Housing of a small mains transformer, filled with liquid resin from its panel side. Heights run from the panel, x and y from the core's centre.

1. Two M3 screws at x ±25.5, y 0 carry 250 g.
2. The core, 42 x 35 x 14 mm, enters from the panel side and needs a stop. Its coil former, 27.2 x 20.6 mm, stands 6.7 mm past the core. Pins reach 22 mm back from the stop and need 2.5 mm of resin over them.
3. A lug at the former's top, 3 mm wide, reaches y −12.8. A reversed core must not seat.
4. Two terminal blocks, 16.2 and 11.2 mm wide and 8.8 mm deep, are glued with feet at height 7.15, over 0.15 mm of paste. Their 1 mm tails stand at x 22.5, 12.5, −17.5 and −22.5, y 23.5. From each, a slot 1.2 mm wide and high runs to +y under a clamp that needs support.
5. Air 60 °C, flame-retardant.
6. Space 65 x 52 x 38 mm.
7. 50,000 a year.

The core needs a stop, and the former needs room beyond it. That gives a stepped box: a body with a shoulder whose inside lies at 25.6 mm, and a smaller hood above. Pins reaching 22 mm back end 3.6 mm above the panel, enough for the resin.

I mould it in PBT-GF30 V0 with 0.9 mm walls, open at the base. All features follow the pull, so the mould needs no slides. Wall draft is 0.5°, and 2° on the hood.

A rib in the hood starts at y 11.3. A reversed lug reaches 12.8, hits it and holds the core about 6 mm proud.

The ears have 3.2 x 4.2 mm slots between sloping gussets. The hollow ledge is 7 mm high, with 1.3 mm holes for the tails. Beside each hole a key, 1 mm wide and 1.35 mm high, crosses the paste, enters the block's slot and meets the clamp.

The model, in CadQuery:

```python
"""Case."""

import math

import cadquery as cq

DRAFT = 0.5
WALL, INSIDE_R, INSIDE_BEVEL = 0.9, 0.2, 0.4
BODY_W, BODY_D, BODY_H, BODY_BEVEL, BODY_EDGE = 44.8, 38.2, 26.5, 1, 0.5
HOOD_W, HOOD_D, HOOD_H, HOOD_R, HOOD_EDGE, HOOD_DRAFT = 32.5, 30.5, 7, 1.5, 0.9, 2
PANEL_W, PANEL_D, PANEL_H = 26, 24, 0.2
BEAD_X, BEAD_L, BEAD_R, BEAD_H = 11.3, 21, 2.8, 0.5
LEDGE_W, LEDGE_END, LEDGE_H, CORNER_R = 50, 28, 7, 0.4
CHEEK_Y, CHEEK_H, CHEEK_R = 15, 18.4, 1.5
EAR_SPAN, EAR_ROOT, EAR_TIP, EAR_T = 57.6, 13.4, 10.6, 1.8
GUSSET_T, GUSSET_H = 1, 7.5
FIX_CENTRES, FIX_W, FIX_L = 51, 3.2, 4.2  # slots for M3 screws
RIB_T, RIB_Y = 0.8, 11.3  # a rib in the hood stops the bobbin's lug if the core is put in reversed
TOP = BODY_H + HOOD_H
HEIGHT = TOP + PANEL_H + BEAD_H
PITCH, MAINS_X, OUTPUT_X = 5, 17.5, -20
BLOCK_D = 8.8
FLOOR_T = 1.2
TAIL_HOLE = 1.3
BED_T = 0.15
KEY_W, KEY_L, KEY_Y = 1, 3, 2.4
BLOCK_Y, BLOCK_Z = (BODY_D + BLOCK_D) / 2, LEDGE_H + BED_T
MAINS_SPOTS = [(MAINS_X + x, BLOCK_Y) for x in (PITCH, -PITCH)]
OUTPUT_SPOTS = [(OUTPUT_X + x, BLOCK_Y) for x in (-PITCH / 2, PITCH / 2)]
POLE_SPOTS = MAINS_SPOTS + OUTPUT_SPOTS


def flared(points, height):
    """A prism on the XY plane that widens upwards by the draft, with sharp corners."""
    foot = cq.Wire.makePolygon([cq.Vector(x, y, 0) for x, y in points], close=True)
    head = foot.offset2D(height * math.tan(math.radians(DRAFT)), "intersection")[0]
    head = head.translate(cq.Vector(0, 0, height))
    return cq.Workplane(obj=cq.Solid.makeLoft([foot, head], True))


def case_form(inset):
    """Body, hood, bead, cheeks and ledge: their outside, or the room one wall further in."""
    body = (
        cq.Workplane()
        .placeSketch(
            cq.Sketch()
            .rect(BODY_W - 2 * inset, BODY_D - 2 * inset)
            .vertices()
            .chamfer(INSIDE_BEVEL if inset else BODY_BEVEL)
        )
        .extrude(BODY_H - inset, taper=DRAFT)
        .faces(">Z")
        .edges()
        .fillet(INSIDE_R if inset else BODY_EDGE)
    )
    hood = (
        cq.Workplane(origin=(0, 0, BODY_H - inset))
        .placeSketch(
            cq.Sketch()
            .rect(HOOD_W - 2 * inset, HOOD_D - 2 * inset)
            .vertices()
            .fillet(HOOD_R - inset)
        )
        .extrude(HOOD_H, taper=HOOD_DRAFT)
        .faces(">Z")
        .edges()
        .fillet(INSIDE_R if inset else HOOD_EDGE)
    )
    r, end = BEAD_R - inset, BEAD_L / 2 - inset
    straight, diagonal = end - r, r * math.sqrt(0.5)
    bead = (
        cq.Workplane(origin=(BEAD_X, 0, HEIGHT - BEAD_R))
        .moveTo(0, -end)
        .threePointArc((diagonal, -straight - diagonal), (r, -straight))
        .lineTo(r, straight)
        .threePointArc((diagonal, straight + diagonal), (0, end))
        .close()
        .revolve(360, (0, 0, 0), (0, 1, 0))
    )
    cheeks = (
        cq.Workplane(origin=(0, (CHEEK_Y + BODY_D / 2) / 2, 0))
        .placeSketch(
            cq.Sketch()
            .rect(LEDGE_W - 2 * inset, BODY_D / 2 - CHEEK_Y - 2 * inset)
            .vertices("<Y")
            .fillet(CHEEK_R - inset)
        )
        .extrude(CHEEK_H - inset, taper=DRAFT)
    )
    ledge_d = LEDGE_END - BODY_D / 2 + WALL
    ledge = (
        cq.Workplane(origin=(0, LEDGE_END - inset - ledge_d / 2, 0))
        .placeSketch(
            cq.Sketch()
            .rect(LEDGE_W - 2 * inset, ledge_d)
            .vertices(">Y")
            .fillet(CORNER_R)
        )
        .extrude(LEDGE_H - inset, taper=DRAFT)
    )
    return body.union(hood).union(bead).union(cheeks).union(ledge)


def case_room():
    """The inside of the case, with the rib at the hood's rear wall."""
    rib = flared(
        [(-RIB_T / 2, RIB_Y), (RIB_T / 2, RIB_Y), (RIB_T / 2, HOOD_D / 2), (-RIB_T / 2, HOOD_D / 2)],
        HOOD_H,
    ).translate((0, 0, BODY_H - WALL))
    return case_form(WALL).cut(rib)


outside, room = case_form(0), case_room()
root, tip = BODY_W / 2 - WALL / 2, EAR_SPAN / 2

# Tapered ears, each slotted between two sloping gussets
ear = (
    cq.Workplane()
    .placeSketch(
        cq.Sketch()
        .polygon(
            [
                (root, -EAR_ROOT / 2),
                (tip, -EAR_TIP / 2),
                (tip, EAR_TIP / 2),
                (root, EAR_ROOT / 2),
                (root, -EAR_ROOT / 2),
            ]
        )
        .vertices(">X")
        .fillet(CORNER_R)
    )
    .extrude(GUSSET_H, taper=DRAFT)
)
slope = (
    cq.Workplane("XZ")
    .polyline([(tip, EAR_T), (tip, GUSSET_H), (root, GUSSET_H)])
    .close()
    .extrude(EAR_ROOT, both=True)
)
wide, narrow = EAR_ROOT / 2 - GUSSET_T, EAR_TIP / 2 - GUSSET_T
pocket = flared(
    [(root, -wide), (tip, -narrow), (tip, narrow), (root, wide)], GUSSET_H
).translate((0, 0, EAR_T))
slot = cq.Workplane(origin=(FIX_CENTRES / 2, 0, 0)).slot2D(FIX_L, FIX_W).extrude(EAR_T)
ear = ear.cut(slope).cut(pocket).cut(slot)

# Rating panel
panel = cq.Workplane(origin=(0, 0, TOP)).box(
    PANEL_W, PANEL_D, PANEL_H, centered=(True, True, False)
)
case = outside.union(ear).union(ear.mirror("YZ")).union(panel).cut(room)

# A hole for each terminal's tail, and a key for its slot
tails = (
    cq.Workplane(origin=(0, 0, BLOCK_Z))
    .pushPoints(POLE_SPOTS)
    .circle(TAIL_HOLE / 2)
    .extrude(-(BED_T + WALL))
)
keys = (
    cq.Workplane(origin=(0, KEY_Y, BLOCK_Z - BED_T))
    .pushPoints(POLE_SPOTS)
    .rect(KEY_W, KEY_L)
    .extrude(BED_T + FLOOR_T)
)

result = case.cut(tails).union(keys)
```
